- The front half of the cover round a humanoid's right shoulder. It moves with the arm.
- Datum: the shoulder's centre, arm hanging; x toward the body, y back, z up.
- A drum of 106 mm diameter about the y axis doesn't follow the arm. It reaches forward to y = −30, the 66 mm drive inside it to y = −38.5, and its support comes from the body's side. The arm's joint turns round it from 30° inward to 95° outward, but past 18° inward the torso is in the way.
- On the body's side a fixed ring about the x axis, 104 mm across with a 78 mm bore, ends at x = 59. Under it the torso's flank stands at about x = 69.
- The rear half meets this one at y = 0. Screws come from behind at x = 39.8, z = −81 and x = −38, z = −70.
- Inside is a drive about the z axis: 80 mm across below z = −105, and 66 mm above that up to z = −82.
- Under z = −123 the upper arm's cover begins; its edge rises to −122.5 in front and behind. It is almost round, 88 mm across, and twists by 170° each way.
- It is seen from close by. 300 a year, in a tool without slides.

As the arm lifts, the drum's support travels from the cover's inner side to its top. The shell is therefore slotted back from y = −31, 1 mm clear of the drum. On the body's side the slot runs down to z = −74, which leaves room for the inward swing; on the outer side it stops at −26. In front of it the face stays whole. Swung inward, that face meets the body's ring at about 18°, 12° short of the joint's range. With the arm hanging, the cover's lower edge meets the torso's flank sooner, at about 12°, and the upper arm below it at about 8°. The designer of the joint's drive is asked to limit it to 15° inward, and to 5° while the arm hangs beside the torso, before the arm is run with this cover.

At the shoulder the cover's outline is 114 mm wide, of which the slot leaves 105 mm, and 59 mm deep from the parting. It narrows to a nearly round end of 88 mm. That keeps the edge in line with the upper arm however far it twists, and the cover stops at z = −121 to leave a 2 mm seam at the parting. Both edges have 0.7° of draft, which narrows the seam to 0.9 mm in front.

It is moulded in PC-ABS, 2.5 mm thick, and painted. The slot opens toward the parting, so the core forms it and the tool needs no slide.

Two cored bosses take tapping screws from the rear half, and no screw shows in front. The boss at x = −38 is 30 mm long, and a plain 2.4 mm core pin stands only up to 26 mm. Cored just 10 mm deep, the boss would end as a solid 6 mm post on a 2.5 mm wall, and would sink in the painted face. Its pin therefore has a root 3.4 mm thick for the first 6 mm, and is 2.4 mm thick for the other 24 mm, down to the wall.

The screw passes the wide mouth freely, so this boss takes a 2.9 × 16 one. From its head, 2.5 mm behind the parting, it reaches 13.5 mm in front of it, and grips over 7.5 mm. The 9.5 mm screw of the other boss would grip over only 1 mm here.

The part in build123d (millimetres):

```python
"""Right shoulder front."""

import math
from collections import namedtuple
from functools import cache
from build123d import *

FRONT = -1
WALL = 2.5
BUTT = 0.1
DRAFT = 1.5
SHOULDER_ROWS = [(-126, -44, 44, -44, 44, 2.2), (-90, -45, 45, -48, 48, 2.4), (-45, -53, 53, -54, 54, 2.6), (0, -57, 57, -59, 59, 2.8), (24, -52, 52, -57, 57, 2.8),
                 (42, -39, 39, -49, 49, 2.8), (53, -21, 21, -36, 36, 2.8), (57, -8, 8, -20, 20, 2.6)]
SMALL_FACE = 6  # from the face by which a small joint module is bolted on to its output's face
ARM_MOUNT = 25
ARM_PLATE = 7
ARM_SEAM = -122
SLOT_HALF = 31
SHOULDER_POSTS = [(-13, -36), (13, -36)]


def section(z, x0, x1, y0, y1, n, flat, parting, slope):
    """The outline at height z. Front and back half lean in from the parting by slope, the draft."""
    x, half, edges = (x0 + x1) / 2, (x1 - x0) / 2, []
    if flat:
        quarter = [(1, 0), (1, 0.2), (1, 0.42), (0.9, 0.6), (flat + 0.14, 0.91), (flat, 1), (flat - 0.2, 1)]
    else:
        full = 0.5 ** (1 / n) - 0.5 ** 0.5
        quarter = [(1, 0), (1, 0.27 + 1.2 * full), (0.78 + 1.3 * full, 0.78 + 1.3 * full), (0.27 + 1.2 * full, 1)]
    for far in (y0, y1):
        lean, poles = min(slope * abs(far - parting(x, z)), 0.5 * half), []
        for u, v in quarter + [(-u, v) for u, v in quarter[::-1]]:
            mid = parting(x1 if u > 0 else x0, z)
            poles.append((x + (half - lean * v) * u, mid + (far - mid) * v, z))
        spans = list(range(len(poles) - 2)) if flat else [0, 1, 2, 2, 3, 4]
        edges.append(Edge.make_bspline(poles, [0] * 3 + spans + spans[-1:] * 3, 3))
    return Wire(edges)


def even(rows):
    """Rows at even steps, on curves that pass through the given ones and never overshoot them."""
    rows = [(*r, 0)[:7] for r in rows]
    steps = [math.hypot(b[0] - a[0], 1.5 * max(abs(v - u) for u, v in zip(a[1:5], b[1:5]))) for a, b in zip(rows, rows[1:])]
    rates = [[(v - u) / h for u, v in zip(a, b)] for a, b, h in zip(rows, rows[1:], steps)]
    slopes = [rates[0], *([2 * p * q / (p + q) if p * q > 0 else 0 for p, q in zip(a, b)] for a, b in zip(rates, rates[1:])), rates[-1]]
    out, count = [], len(rows) * 3 // 2 + 1
    for i in range(count):
        s, k = i * sum(steps) / (count - 1), 0
        while k < len(steps) - 1 and s > steps[k]:
            s, k = s - steps[k], k + 1
        t, h = s / steps[k], steps[k]
        out.append([(1 + 2 * t) * (1 - t) ** 2 * a + t * (1 - t) ** 2 * h * p + t * t * (3 - 2 * t) * b + t * t * (t - 1) * h * q
                    for a, b, p, q in zip(rows[k], rows[k + 1], slopes[k], slopes[k + 1])])
    return out


def body(rows, wall=0, parting=(0, 0, 0), draft=DRAFT, shut=False, at=Plane.XY):
    """A smooth solid through the rows, or with a wall the room inside it, which is open at both ends, or shut where the solid narrows.
    The parting is the plane y = a + b x + c z."""
    rows, wires = even(rows), []
    for k, row in enumerate(rows):
        a, b = rows[max(k - 1, 0)], rows[min(k + 1, len(rows) - 1)]
        slopes = [(b[i] - a[i]) / (b[0] - a[0]) for i in range(1, 5)]
        steep = [min(math.hypot(1, s), 4) for s in slopes]
        z, inward = row[0] + bool(wall) * 0.3 * ((k == len(rows) - 1) - (k == 0)), [wall * s for s in steep]
        if shut:
            mean = sum(map(abs, slopes)) / 4
            sink = wall * (1 if k in (0, len(rows) - 1) else mean / math.hypot(1, mean))
            z, inward = row[0] + math.copysign(sink, slopes[1]), [max(wall * math.hypot(1, s) - sink * abs(s), 0) for s in slopes]
        sides = [row[i + 1] + inward[i] * (-1) ** i for i in range(4)]
        wires.append(at * section(z, *sides, *row[5:], lambda x, z: parting[0] + parting[1] * x + parting[2] * z, math.tan(math.radians(draft)) * max(steep[:2])))
    return Solid.make_loft(wires)


X, Y, Z = Vector(1, 0, 0), Vector(0, 1, 0), Vector(0, 0, 1)


def facing(at, way, x=None):
    """A place whose z axis looks along way."""
    way = Vector(way)
    return Location(Plane(at, x or (Y if abs(way.normalized().X) > 0.9 else X), way))


@cache
def cutter(*points):
    """The room that a hole takes: (diameter, depth) from its mouth down."""
    outline = [(0, 0), *((d / 2, -depth) for d, depth in points), (0, -points[-1][1])]
    return Solid.revolve(Plane.XZ * Face(Wire.make_polygon(outline)), 360, Axis.Z)


def rounded(*corners):
    """A face through corners (u, v) or (u, v, radius)."""
    with BuildSketch() as outline:
        Polygon(*[c[:2] for c in (corners if area(corners) > 0 else corners[::-1])], align=None)
        for u, v, *radius in corners:
            if radius:
                fillet(outline.vertices().sort_by_distance((u, v))[0], radius[0])
    return outline.sketch.face()


def area(corners):
    return sum(a[0] * b[1] - a[1] * b[0] for a, b in zip(corners, [*corners[1:], corners[0]])) / 2


def disc(r, u=0, v=0):
    return Pos(u, v) * Face(Wire.make_circle(r))


def along_y(face, y0, y1):
    """An outline in x and z, extruded."""
    return Solid.extrude(Plane.XZ.offset(-y0) * face.face(), Y * (y1 - y0))


Moulding = namedtuple("Moulding", "outside room keep pull gate under over", defaults=((), ()))
FAR, CORE_PIN, PIN_ROOT = 260, 26, 6


def slope(length, angle=DRAFT):
    return length * math.tan(math.radians(angle))


def moulded(shape):
    with BuildPart() as piece:
        add(shape.outside & shape.keep)
        for tool in filter(None, (*shape.under, shape.room, *shape.over)):
            add(tool, mode=Mode.SUBTRACT)
    return piece.part


def drafted(corners, plane, depth, angle=DRAFT):
    """A rounded polygon that widens from a plane over depth; a negative angle narrows it."""
    by, wider = math.copysign(1, area(corners)) * slope(abs(depth), angle), []
    for a, b, c in zip([corners[-1], *corners], corners, [*corners[1:], corners[0]]):
        n, m = ((Vector(q[:2]) - Vector(p[:2])).normalized().cross(Z) for p, q in ((a, b), (b, c)))
        corner = Vector(b[:2]) + (n + m) * (by / (1 + n.dot(m)))
        wider.append((corner.X, corner.Y, *b[2:]))
    return Solid.make_loft([(plane * rounded(*corners)).outer_wire(), (plane.offset(depth) * rounded(*wider)).outer_wire()], ruled=True)


def boss(at, pull, room, d=5.8):
    """A boss for a 2.9 tapping screw, from its face toward the wall, and cored down to it where a pin of that length will stand.
    A pin that is too long by less than PIN_ROOT has a thicker root, and the screw passes the wide mouth that this leaves."""
    reach = min([(point - Vector(at)).dot(pull) for point, _ in room.find_intersection_points(Axis(at, pull)) if (point - Vector(at)).dot(pull) > 0] + [FAR])
    deep = math.floor(reach) if 10 < reach < CORE_PIN + PIN_ROOT else 10
    root = PIN_ROOT if deep >= CORE_PIN else 0
    mouth = [(3.5, 0), (3.4, root)] if root else []
    return facing(at, -pull) * (cutter((d, 0), (d + 2 * slope(90, 0.55), 90)) - cutter(*mouth, (2.4, root), (2.4 - 2 * slope(deep - root, 0.55), deep)))


def well(at, pull, d=10):
    """A post that stands on a face at "at", and the pocket in it for the screw."""
    place = facing(at, -pull)
    return place * cutter((d, 0), (d + 2 * slope(140, 0.7), 140)), place * Pos(0, 0, 1) * cutter((3.3, 0), (3.4, 1 + WALL), (6.6, 1 + WALL), (6.6 + 2 * slope(170, 0.7), 170))


@cache
def skin(rows, wall, parting):
    return body(rows, wall, parting)


def kept(side, z0, z1, rim, parting, seam):
    """What lies on one side of the parting between two heights. rim: corners (depth, z, radius) where the edge leaves the parting, from below."""
    rim = [*[(seam, z0)] * (not rim or rim[0][1] > z0), *rim, *[(seam, z1)] * (not rim or rim[-1][1] < z1)]
    outline = rounded(*[(parting[0] + side * depth, *rest) for depth, *rest in ((FAR, z0 - slope(FAR, 0.7)), *rim, (FAR, z1 + slope(FAR, 0.7)))])
    across = Vector(1, parting[1], 0) * FAR
    return Solid.extrude(Pos(-across) * (Plane.YZ * outline), across * 2)


def half_shell(rows, side, z0, z1, rim=(), bosses=(), wells=(), under=(), over=(), parting=(0, 0, 0), wall=WALL, shape=skin, webs=(), seam=BUTT, **size):
    """The front or back half of a sculpted cover. bosses and wells: the points of their faces. A well may stand out past the parting."""
    pull, posts = Y * side, [well(at, Y * side, **size) for at in wells]
    outside, room, keep = shape(tuple(rows), 0, parting), shape(tuple(rows), wall, parting), kept(side, z0, z1, rim, parting, seam)
    room = room.cut(*(boss(at, pull, room, **size) for at in bosses), *(post for post, _ in posts), *webs)
    if stilts := [post & along_y(disc(20, x, z), y, parting[0] + side) for (x, y, z), (post, _) in zip(wells, posts) if side * (y - parting[0] - parting[1] * x) < -1]:
        outside, keep = outside.fuse(*stilts), keep.fuse(*stilts)
    return Moulding(outside, room, keep, pull, Vector(1, parting[1], 0).normalized(), under, [*over, *(pocket for _, pocket in posts)])


def on_y(spots, y):
    return [(x, y, z) for x, z in spots]


ARM_OUTSIDE = ARM_MOUNT + SMALL_FACE + ARM_PLATE
SHOULDER_JOINS = on_y([(-39.8, -81), (38, -70)], 0)  # the second takes a 2.9 x 16 screw


def shoulder_cover(side):
    slot = drafted([(-80, -74), (0, -74), (0, -26), (80, -26), (80, 80), (-80, 80)], Plane.XZ.offset(-side * SLOT_HALF), side * 40)
    screws = dict(bosses=SHOULDER_JOINS) if side == FRONT else dict(wells=SHOULDER_JOINS + on_y(SHOULDER_POSTS, ARM_OUTSIDE))
    return half_shell(SHOULDER_ROWS, side, ARM_SEAM + 1, 70, under=[slot], **screws)


@cache
def make_left_shoulder_front():
    return moulded(shoulder_cover(FRONT))


part = make_left_shoulder_front()

with BuildPart() as piece:
    add(part.mirror(Plane.YZ))

result = piece.part
```
